- Closes the top of a small pneumatic gripper against dust (IP40 is the aim), and must come off for greasing without damage.
- Heights are from the seat under its rim; x is along jaw travel from the centre.
- Outline to match below: 32 × 15.5 mm, narrow faces curved to a 45 mm radius.
- It covers a metal neck, 29.8 × 13.3 mm, 11.3 mm high. Each narrow end of the neck has a groove 1.5 mm wide and 0.7 mm deep, centred 1.5 mm up and broken by a central slot, 4 mm wide at the face.
- Two jaws, 7 mm thick, pass through it. Their undersides are 5.6 mm up. The posts' inner faces move between x 7.75 and 10.9 and their outer faces reach x 17.9.
- Each jaw also has a low toe, top at 11.6 mm, running 7.5 mm inward from its post.
- 5 to 60 °C; 20,000 a year.

PA6 is tough enough to snap on and come off again, and a two-plate mould makes the cap in one shot.

The roof's underside is 12.2 mm up, 0.6 mm over the toes. Two slots, 7.5 mm wide at the top, let the jaws through and leave an 8 mm bridge. With the jaws open, the toes still end 0.6 mm under that bridge.

Four square barbs hold the cap, two on each end wall, either side of the neck's central slot. They reach at least 0.45 mm into the neck's outline, have a 1.4 mm lead-in below and 0.2 mm of room above. They sit directly under the jaw slots, so the mould reaches through to form their catching faces and needs no slides. The end wall there is only 4.8 mm high and 0.9 mm thick, and a blade can lift it off the grooves.

Outside, hollow and slots have 0.5° of draft.

The model, in build123d:

```python
"""Cap. It is modelled with z = 0 on the seat under its rim.

SHOULDER_Z, CAP_TOP_Z, CATCH_Z, CAP_SILL_Z and CAP_Z count from the gripper's base, 37.5 mm below that seat.
"""

import math
from build123d import *

WIDTH = 32
THICK = 15.5
CROWN_R = 45
CORNER_R = 0.3
SHOULDER_Z = 35
BAND_H = 2.5
CAP_TOP_Z = 50.8
NECK_INSET = 1.1
CATCH_Z = 39  # middle of the grooves that the cap snaps into
CATCH_W = 1.5
CAP_WALL = 0.9
CAP_ROOF = 1.1
CAP_DRAFT = 0.5
CAP_CORNER_R = 0.6
CAP_EDGE_R = 0.4
ROOT_R = 0.3  # inside corners of the mouldings
CAP_INNER_R = 0.6
CAP_SLOT_W = 7.5
CAP_SLOT_R = 0.3
CAP_SILL_Z = 42.3
BRIDGE_W = 8
SEAM = 0.1
BARB_SPAN = 6.6  # over a pair of barbs, which catch either side of the neck's central slot
BARB_W = 1.3
BARB_REACH = 0.45  # inside the crown of the neck, at the least
BARB_LEAD = 1.4
BARB_LAND = 0.3
BARB_PLAY = 0.2
CAP_Z = SHOULDER_Z + BAND_H
CAP_H = CAP_TOP_Z - CAP_Z
BARB_Z = CATCH_Z + CATCH_W / 2 - BARB_PLAY - CAP_Z


def crown_x(y, inset=0):
    """Where a crowned narrow face lies at y."""
    return WIDTH / 2 - CROWN_R + math.sqrt((CROWN_R - inset) ** 2 - y**2)


BARB_X = crown_x(BARB_SPAN / 2, NECK_INSET) - BARB_REACH


def crowned(inset=0, corner_r=CORNER_R):
    """The gripper's cross-section: flat broad faces and crowned narrow ones."""
    x, y = crown_x(THICK / 2 - inset, inset), THICK / 2 - inset
    with BuildSketch(mode=Mode.PRIVATE) as outline:
        with BuildLine():
            for side in (-1, 1):
                ThreePointArc((side * x, -side * y), (side * (WIDTH / 2 - inset), 0), (side * x, side * y))
                Line((side * x, side * y), (-side * x, side * y))
        make_face()
        fillet(outline.vertices(), corner_r)
    return outline.sketch


def cap_room():
    """The hollow of the cap, without its barbs."""
    with BuildPart(mode=Mode.PRIVATE) as room:
        extrude(crowned(CAP_WALL, CAP_INNER_R), CAP_H - CAP_ROOF, taper=CAP_DRAFT)
        fillet(room.edges().group_by(Axis.Z)[-1], ROOT_R)
    return room.part


wall = WIDTH / 2 - CAP_WALL
barb = [(wall, BARB_Z), (BARB_X, BARB_Z), (BARB_X, BARB_Z - BARB_LAND), (wall, BARB_Z - BARB_LAND - BARB_LEAD)]
with BuildPart() as cap:
    extrude(crowned(corner_r=CAP_CORNER_R), CAP_H, taper=CAP_DRAFT)
    fillet(cap.edges().group_by(Axis.Z)[-1], CAP_EDGE_R)
    chamfer(cap.edges().group_by(Axis.Z)[0], SEAM)
    add(cap_room(), mode=Mode.SUBTRACT)
    # Jaw slots, either side of the bridge
    with BuildSketch(Plane.XY.offset(CAP_H)):
        with GridLocations(BRIDGE_W + WIDTH, 0, 2, 1):
            RectangleRounded(WIDTH, CAP_SLOT_W, CAP_SLOT_R)
    extrude(amount=CAP_SILL_Z - CAP_TOP_Z, taper=CAP_DRAFT, mode=Mode.SUBTRACT)
    sill = CAP_SILL_Z - CAP_Z
    fillet(cap.edges().filter_by(Axis.X).filter_by_position(Axis.Z, sill - SEAM, sill + SEAM), ROOT_R)
    # Two barbs on each end wall, under its slot: a lead-in below, a square catch above. A blade lifts the wall to let them go
    for side in (-1, 1):
        with BuildSketch(*[Plane.XZ.offset(y * (BARB_SPAN - BARB_W) / 2) for y in (-1, 1)]):
            Polygon(*[(side * x, z) for x, z in barb][::side], align=None)
        extrude(amount=BARB_W / 2, both=True)

result = cap.part
```
